This is the floor of a mains coffee grinder, and it carries the motor, switch clip and cord inside a body 85 mm wide and 88 mm deep. Heights are from the worktop, x to the right and y to the rear of the motor's axis: the motor's foot, 30 x 25 mm, sits at 38 with M3 screws at y ±9, its brush holders start at 48 and its field coils at 58; the clip's screws are at (±15, -25.8), height 35, the cord clamp's at (±8, 25.8), height 38, with its tooth ending at 34.9; the housing's tube ends at 4.5, its inner face 1.8 mm inside the body's outline, with a round-topped notch at the rear for the cord's way in, 12.8 mm wide at the tube's end and up to 12.3, and with screws in 6 mm columns at (±26.2, -35.2) and (-16.3, 35). A cord spool below hooks in at 18.3 mm radius with barbs resting at 26, the flat 7.2 x 3.6 mm cord enters at the rear and may be pulled with 156 N, leads must stay off the commutator, and we need 300,000 a year.

Live parts sit on this piece, so it is flame-retardant ABS. It is injection moulded between two plates, with all bosses, walls and windows along the pull.

A 2 mm deck at 26 mm leaves room for the spool below, and a square seat lifts the motor to 38 mm. Four ribs brace deck and seat, and lugs on top of them cradle the motor's foot. Screw bosses are cored for 2.9 mm thread-forming screws.

Two guard walls, 30 mm wide and 1.8 mm thick where they leave the seat, rise to 57 mm, 1 mm under the coils, and part the wiring from the commutator. Two forks with 4 mm slots lead wires past the foot.

The cord comes in under a rear hood, rises through a slot of 8.7 x 4.8 mm and crosses a saddle at 32.5 mm, which leaves 2.4 mm under the clamp's tooth. A hole in the seat reaches the shaft's end, so that it can be held while the blade is screwed on. The rim stands 1 mm outside the body and closes its lower edge.

The model, in FreeCAD:

```python
"""Base."""

import FreeCAD as App
import Part
from FreeCAD import Vector
from math import acos, asin, atan2, cos, degrees, hypot, radians, sin, tan


def polar(centre, radius, angle):
    """The point at this radius and angle from a centre."""
    return centre[0] + radius * cos(radians(angle)), centre[1] + radius * sin(radians(angle))


ORIGIN, UP = Vector(0, 0, 0), Vector(0, 0, 1)
WALL = 2
DRAFT = 0.5
REAR_R, FLANK_R, CORNER_R, FRONT_R, FRONT = 42.5, 61, 13.5, 63.6, 45.5
FLANK_X, FRONT_Y = REAR_R - FLANK_R, FRONT_R - FRONT
SPAN, TO_FLANK, TO_FRONT = hypot(FLANK_X, FRONT_Y), FLANK_R - CORNER_R, FRONT_R - CORNER_R
FLANK_ANGLE = degrees(acos((SPAN**2 + TO_FLANK**2 - TO_FRONT**2) / (2 * SPAN * TO_FLANK)) - atan2(FRONT_Y, -FLANK_X))
CORNER = polar((FLANK_X, 0), TO_FLANK, -FLANK_ANGLE)
FRONT_ANGLE = degrees(asin(CORNER[0] / TO_FRONT))
CORNER_ANGLE = 90 - FRONT_ANGLE - FLANK_ANGLE
ARCS = [
    ((0, FRONT_Y), FRONT_R, 2 * FRONT_ANGLE),
    (CORNER, CORNER_R, CORNER_ANGLE),
    ((FLANK_X, 0), FLANK_R, FLANK_ANGLE),
    ((0, 0), REAR_R, 180),
    ((-FLANK_X, 0), FLANK_R, FLANK_ANGLE),
    ((-CORNER[0], CORNER[1]), CORNER_R, CORNER_ANGLE),
]
RIM, RIM_OUT = 4.5, 1
FLANGE = 1.5  # of the rim, over the screw heads
DECK = 26
SEAT = 38
SEAT_W = 30
MOTOR_PITCH = 18
BOSS_TOP, BOSS_D, PILOT, CLEAR = 35, 6, 2.3, 3.3  # for ST2.9 screws
HOOD_W, HOOD_H = 12.5, 12  # arch over the cord at the rear
CORD_D, CORD_BEND, CORD_HOLE_Y = 3.6, 11, 34.5  # one core of the SPT-2 cord, its least radius, and its way through the deck
CLAMP_PITCH = 16
TOOTH = 3.1
GRIP = 2.4
CORD_RISE = 12
CLAMP_Y, CLAMP_Z = CORD_HOLE_Y - CORD_BEND * (1 - sin(radians(CORD_RISE))), SEAT  # one bend from the hole, and one from the guard
GUARD_TOP = 57  # two walls between the wiring and the commutator, 1 under the field coils
FORK_X, FORK_Y, FORK_Z, FORK_W, FORK_SLOT, FORK_TOP = 25, 4, 43.5, 10, 4, 46.5  # two wire guides, 1.5 under the brush holders
RIB_T, RIB_END, RIB_LUG = 1.5, 37, 2  # four ribs that brace the deck and cradle the motor's foot
ARM_R = 18.3
ARM_W = 6
SLEEVE_T = 0.25
PLAY = 0.15
TUBE_WALL = 1.4
TUBE_IN = SLEEVE_T + PLAY
COLUMN_IN = 3.9
FRONT_COLUMN_ANGLE = -50
REAR_COLUMN_ANGLE = 115
FRONT_COLUMN = polar(CORNER, CORNER_R - COLUMN_IN, FRONT_COLUMN_ANGLE)
REAR_COLUMN = polar((0, 0), REAR_R - COLUMN_IN, REAR_COLUMN_ANGLE)
COLUMNS = [FRONT_COLUMN, (-FRONT_COLUMN[0], FRONT_COLUMN[1]), REAR_COLUMN]
ROD_Y = -33.8
CLIP_PITCH = 30
EAR_Y = 8
BRACKET_L, BRACKET_W = 30, 25  # the motor's foot
SHAFT_D = 6
CLAMP_SCREWS = [(side * CLAMP_PITCH / 2, CLAMP_Y) for side in (-1, 1)]
CLIP_SCREWS = [(side * CLIP_PITCH / 2, ROD_Y + EAR_Y) for side in (-1, 1)]
MOTOR_SCREWS = [(0, side * MOTOR_PITCH / 2) for side in (-1, 1)]
SADDLE = CLAMP_Z - TOOTH - GRIP


def loop(start, arcs):
    """A closed wire of successive arcs (centre, radius, angle), with lines across the gaps."""
    curves = []
    for (x, y), radius, angle in arcs:
        curves.append(Part.makeCircle(radius, Vector(x, y, 0), UP, start, start + angle))
        start += angle
    edges = []
    for curve, following in zip(curves, curves[1:] + curves[:1]):
        edges.append(curve)
        p, q = curve.valueAt(curve.LastParameter), following.valueAt(following.FirstParameter)
        if p.distanceToPoint(q) > 1e-6:
            edges.append(Part.makeLine(p, q))
    return Part.Wire(edges)


# each plan is a function that gives its wire, grown all round by a further amount


def outline(grow=0):
    """Plan of the body, grown all round."""

    def plan(more):
        return loop(-90 - FRONT_ANGLE, [(centre, radius + grow + more, angle) for centre, radius, angle in ARCS])

    return plan


def patch(width, y0, y1, radius=0):
    """A rectangle across x = 0, from y0 to y1."""

    def plan(more):
        inset = radius if radius else -more
        x, low, high = width / 2 - inset, y0 + inset, y1 - inset
        corners = [(-x, low), (x, low), (x, high), (-x, high)]
        if radius:
            return loop(180, [(corner, radius + more, 90) for corner in corners])
        return Part.makePolygon([Vector(a, b, 0) for a, b in corners + corners[:1]])

    return plan


def slot(x, y0, y1, radius):
    """A slot along y, with its ends centred on y0 and y1."""

    def plan(more):
        return loop(0, [((x, max(y0, y1)), radius + more, 180), ((x, min(y0, y1)), radius + more, 180)])

    return plan


def lean(height, angle=DRAFT):
    return height * tan(radians(angle))


def drafted(plan, z0, z1, angle=DRAFT, rounded=0):
    """A prism of this shape at z0 that narrows on its way to z1, where its edge may be rounded."""
    bottom = plan(0).translated(Vector(0, 0, z0))
    top = plan(-lean(z1 - z0, angle)).translated(Vector(0, 0, z1))
    prism = Part.makeLoft([bottom, top], True, True)
    if rounded:
        prism = prism.makeFillet(rounded, [e for e in prism.Edges if e.BoundBox.ZMin > z1 - 0.01])
    return prism


def columns(radius):
    """The three screw columns, which run out to the wall and widen upward from this radius at the rim."""
    return [drafted(slot(x, y, 1.4 * y, radius - lean(RIM)), 0, DECK + 1, -DRAFT) for x, y in COLUMNS]


def arch(inset=0):
    """The hood over the cord, or what lies this far inside it."""
    half, top = HOOD_W / 2 - inset, HOOD_H - inset
    end = REAR_R + 3
    points = [(-half, 0), (half, 0), (half - 0.4, top), (0.4 - half, top), (-half, 0)]
    face = Part.Face(Part.makePolygon([Vector(x, end, z) for x, z in points]))
    hood = face.extrude(Vector(0, REAR_R - 3 * WALL - end, 0))
    edges = [e for e in hood.Edges if e.BoundBox.YLength > 1 and e.BoundBox.ZMin > top - 0.01]
    return hood.makeFillet(half - 1.5, edges)


def base_form(inset=0):
    """Rim, skirt, deck and motor seat as one solid, or what lies this far inside them."""
    seat = patch(SEAT_W - 2 * inset, inset - SEAT_W / 2, SEAT_W / 2 - inset, 3 - inset)
    return (
        drafted(outline(-TUBE_IN - TUBE_WALL - 0.2 - inset), 0, DECK - inset, 1, 2.8 - inset)
        .cut(columns(BOSS_D / 2 + 0.4 + inset))
        .fuse(drafted(outline(RIM_OUT - 0.9 * inset), 0, RIM - inset * FLANGE / WALL, 1, 0.8 - 0.2 * inset))
        .fuse(drafted(seat, DECK - WALL - 1, SEAT - inset, 1, 2.3 - inset))
        .fuse(arch(inset).common(drafted(outline(RIM_OUT - 0.2 - inset / 2), 0, HOOD_H + 1, 1)))
        .removeSplitter()
    )


rib = drafted(patch(2 * RIB_END + 2, -RIB_T / 2, RIB_T / 2), DECK, SEAT + RIB_LUG)
rib_ends = Part.makeCone(RIB_END, RIB_END - 0.1, 2, Vector(0, 0, DECK)).fuse(
    Part.makeCone(RIB_END - 0.1, SEAT_W / 2 + 6, SEAT + RIB_LUG - DECK - 2, Vector(0, 0, DECK + 2))
)
foot_w = BRACKET_W + 2 * PLAY
ribs = (
    rib.rotated(ORIGIN, UP, 45)
    .fuse(rib.rotated(ORIGIN, UP, 135))
    .common(rib_ends)
    .cut(Part.makeBox(BRACKET_L, foot_w, RIB_LUG, Vector(-BRACKET_L / 2, -foot_w / 2, SEAT)))
)

# it leads a wire past the motor's bracket; the brush holder shuts its slot
fork_slot = (
    Part.Face(slot(0, FORK_Z, 2 * FORK_TOP - FORK_Z, FORK_SLOT / 2)(0))
    .extrude(Vector(0, 0, 2 * WALL))
    .rotated(ORIGIN, Vector(1, 0, 0), 90)
    .translated(Vector(0, WALL, 0))
)
fork = (
    drafted(patch(FORK_W, -WALL / 2, WALL / 2), DECK, FORK_TOP, rounded=0.5)
    .cut(fork_slot)
    .translated(Vector(FORK_X, FORK_Y, 0))
)
guard = drafted(patch(BRACKET_L, BRACKET_W / 2 + PLAY, BRACKET_W / 2 + PLAY + WALL, 0.9), DECK, GUARD_TOP, rounded=0.5)

base = base_form().fuse(ribs)
for angle in (0, 180):  # the guards close the motor's open rear and front
    for part in (guard, fork):
        base = base.fuse(part.rotated(ORIGIN, UP, angle))
base = base.cut(base_form(WALL)).cut(arch(WALL))

# saddle under the cord
base = base.fuse(drafted(patch(CLAMP_PITCH - 4, CLAMP_Y - 0.9, CLAMP_Y + 0.9), DECK, SADDLE, 1))

for screws, top in ((CLAMP_SCREWS, CLAMP_Z), (CLIP_SCREWS, BOSS_TOP)):
    for x, y in screws:
        foot = Vector(x, y, DECK)
        boss = Part.makeCone(BOSS_D / 2 + 0.15, BOSS_D / 2, top - DECK, foot)
        pilot = Part.makeCone(PILOT / 2 - 0.11, PILOT / 2, top - DECK, foot)
        base = base.fuse(boss).cut(pilot)

cord_reach = (CORD_D + 0.3) / 2
cord_hole = (
    Part.Face(slot(CORD_HOLE_Y, -cord_reach, cord_reach, (CORD_D + 1.2) / 2)(0))
    .extrude(Vector(0, 0, WALL))
    .rotated(ORIGIN, UP, 90)
    .translated(Vector(0, 0, DECK - WALL))
)
# windows for the cord spool's hooks
window = Part.makeBox(2.5, ARM_W + 0.1, WALL, Vector(ARM_R + 0.05 - 2.5, -(ARM_W + 0.1) / 2, DECK - WALL))
base = base.cut([cord_hole] + [window.rotated(ORIGIN, UP, angle) for angle in (0, 90, 180, 270)])

shaft_hole = Part.makeCylinder(SHAFT_D / 2 + 1, WALL, Vector(0, 0, SEAT - WALL))  # way to the shaft's end, to hold it
base = base.cut([shaft_hole] + [Part.makeCylinder(3.4 / 2, WALL, Vector(x, y, SEAT - WALL)) for x, y in MOTOR_SCREWS])
base = base.cut([Part.makeCylinder(CLEAR / 2, WALL, Vector(x, y, RIM - WALL)) for x, y in COLUMNS])

result = base.removeSplitter()
Part.show(result)
```
